A camera robot's outer arm hangs on the boom by two bearings, one in each flank, and this plate carries one of them behind the arm's sheet box. From the pivot axis, x forward and z up: the bearing housing has a 76 mm spigot, a 112 mm flange and six clearance holes for M6 on a 95 mm circle. The arm's 4 mm side skin covers the outer face from x 45 forward, but for a 116 mm hole round the flange. A 10 mm back plate meets the inner face from x 45 to 55, up to z 250, and the arm's floor has its top at z −21. The front wall's inside is at x 172. In a buffer stop each bearing may load its plate with about 4 kN. Left and right, six rigs a year need twelve.

The pivot lies 45 mm behind the box, so the load must be led forward into skin, back and floor without bending the thin sheet. A 12 mm plate of 5052-H32 does this in its own plane. It has a round lobe of about 62 mm radius at the bearing, then widens to x 144 along the floor and runs up to z 250 along the back plate. It is welded to the side skin and the back plate, and rests on the floor.

The laser cuts the outline. The 76 mm bore is finished after welding, when both lugs can be bored in one line. At 4 kN the spigot presses on 76 × 12 mm with 4.4 MPa.

Six M6 threads go right through, two diameters long, and leave 11.5 mm of metal to the rim. The foremost, at x 47.5, ends against the edge of the back plate, whose rear weld would run into it. So the laser leaves all six out, and they are drilled and tapped after welding, in the set-up that finishes the bore, which also keeps them true to it. The foremost is drilled 6 mm on into the back plate's edge, to give the tap room, and the screw there may reach no more than 12 mm in. That hole, 5 mm wide and made in both side edges of the back plate once it is welded in, is asked of the back plate's designer. It comes level with the back plate's rear face, at x 45, so the rear weld runs on past it and backs it. The model shows this plate finished, with its bore at 76 mm and the threads as plain 6 mm holes. Since bore and threads are through, the same plate turns either face outward and serves both flanks.

The model, in CadQuery:

```python
"""Arm lug. Here the pivot axis is z, x points forward and y up: the brief's z is y here."""

import math
import cadquery as cq

SKIN = 4
PAD = 12


def tan(degrees):
    return math.tan(math.radians(degrees))


HOUSING_SPIGOT = 76
LOBE = 62
HOUSING_SCREWS = 95
ARM_REAR = 45
ARM_LOW = -25
LUG_TOP = 250

facet, floor = LOBE * tan(22.5), ARM_LOW + SKIN
lug = (
    cq.Workplane("XY")
    .polyline([(-LOBE, -LOBE), (facet, -LOBE), (facet + LOBE + floor, floor), (144, floor), (144, 120), (60, LUG_TOP), (ARM_REAR, LUG_TOP),
               (ARM_REAR, ARM_REAR + LOBE + facet), (-LOBE, facet)])
    .close()
    .extrude(-PAD)
    .edges("|Z").edges("<X or <Y").fillet(LOBE - 1)
)
lug = lug.faces(">Z").workplane(origin=(0, 0, 0)).hole(HOUSING_SPIGOT)
# M6 threads: not cut by the laser, but drilled and tapped after welding
lug = lug.faces(">Z").workplane(origin=(0, 0, 0)).polarArray(HOUSING_SCREWS / 2, 0, 360, 6).hole(6)

result = lug
```
